We need the base of each foot of a raise borer, the piece that spreads its load on a concrete floor. Take the foot's centre line as x = 0, outward positive, and the spindle's plane as y = 0.

Welded on top are:
- two stay lugs at x 125 to 180 on both sides, y -1,150 to -740
- two hinge lugs at x 78 to 123 on both sides, y 600 to 960
- a fold arm at x -267 to -227, y 660 to 950
- a small post at x 0, y -770

With the drill upright, the peak is 2,200 kN down on each foot and 117 kN along y. With the drill tilted to 60 degrees from level, it is 1,900 kN down and 1,200 kN along y. Eight rock bolts of 36 mm hold it, and their nuts must be reachable from above between the lugs. The floor is wet. Left and right feet are mirrored. 24 a year.

The piece has to carry the lugs, reach the bolts and spread the load, and a flat plate does all three. It is S355, 50 thick, flame-cut to 550 x 2,260 with corners of 40 radius. Spread evenly, 2,200 kN would give 1.8 MPa on the concrete, but between the stay lugs and the hinge lugs the plate is bare for 1,340, and there that pressure would bend it to over 600 MPa, far past its yield of 335. So the load goes down mostly under the lugs. The hinge lugs carry about 1,200 kN of it, and on the 550 x 360 of plate under them alone that is about 6 MPa, which sound C25/30 concrete still takes.

The eight holes are 39, which leaves 1.5 all round for bolts set slightly off. Six stand in pairs at x ±228, outside the lugs, at y -1,190, -700 and 590. At the rear the fold arm covers the inner corner, so that bolt moves to x 0, between the hinge lugs, and its partner stays at x 228. With the drill tilted, the wet floor can be trusted for a friction of only 0.2, which holds 380 kN of the sideways push and leaves 820 kN to the bolts, about 103 kN each if all eight bear. With play in the holes some bear first: if only four do, each takes 205 kN, or 251 MPa on the 817 mm² of an M36 thread, so the bolts need a yield of at least 500 MPa (about 290 in shear).

All holes go straight through with no counterbore, so the same plate turned over makes the other foot.

The model, in build123d:

```python
"""Sole."""

from build123d import *

CLEAR = {3: 3.2, 4: 4.5, 6: 6.6, 8: 9, 10: 11, 12: 13.5, 16: 17.5, 20: 22, 24: 26, 36: 39}
SIDES = (-1, 1)
SOLE_W, SOLE_Y, SOLE_T = 550, (-1260, 1000), 50
ANCHOR, ANCHOR_X, ANCHOR_Y = 36, 228, (-1190, -700, 590, 920)  # for this foot's eight rock bolts

with BuildPart() as sole:
    with BuildSketch():
        with Locations((0, sum(SOLE_Y) / 2)):
            RectangleRounded(SOLE_W, SOLE_Y[1] - SOLE_Y[0], 40)
    extrude(amount=SOLE_T)
    with Locations(*[(s * ANCHOR_X, y) for s in SIDES for y in ANCHOR_Y[:-1]], (0, ANCHOR_Y[-1]), (ANCHOR_X, ANCHOR_Y[-1])):
        Hole(CLEAR[ANCHOR] / 2)

result = sole.part
```
